A rail wheel turns on two ball bearings on a fixed 20 mm axle, midway between two steel side plates whose inner faces are 190 mm apart. This part keeps the wheel in the middle; one goes on each side. From the wheel's mid-plane, the bearing's inner ring ends at 14 mm and the side plate begins at 95 mm. The inner ring is 28.6 mm across its outside, and the turning outer ring begins just beyond that. The axle is pushed through from the side at assembly, past everything on it. Sideways drag on the wheel reaches about 300 N. With eight in a machine, 400 a year are made.

The gap from bearing to side plate is 95 - 14 = 81 mm. I make the spacer 80.5 mm long, so the wheel with its bearings and spacers can be lowered between the plates before the axle goes in.

It must press on the inner ring alone. An outside diameter of 25 mm lies 1.8 mm inside that ring's edge when centred. The 21 mm bore gives the axle 1 mm of clearance to slide through, so the spacer can sit 0.5 mm off centre. That still leaves 1.3 mm, so it cannot rub on the turning part.

That leaves a 2 mm wall with 145 mm² of section, and 300 N gives only 2 MPa. Precision steel tube already has this bore and outside, so the only shaping is to saw it to length. Tumbling takes off the burrs, which would otherwise tilt the bearing ring, and zinc plating keeps rust off.

The part in CadQuery (millimetres):

```python
"""Axle spacer, along z from its bearing end, which lies 14 mm from the wheel's mid-plane."""

import cadquery as cq

SHEET = 2
TRUCK_W = 200
TRUCK_WALL = 5
TRUCK_IN = TRUCK_W - 2 * TRUCK_WALL
WHEEL_BEARING = (20, 28.6, 47, 14)  # 6204: bore, inner ring, outside, width
SPACER_D, SPACER_L = 25, TRUCK_IN / 2 - WHEEL_BEARING[3] - 0.5

bore = SPACER_D - 2 * SHEET
outside = SPACER_D
height = SPACER_L

result = cq.Workplane("XY").circle(outside / 2).circle(bore / 2).extrude(height)
```
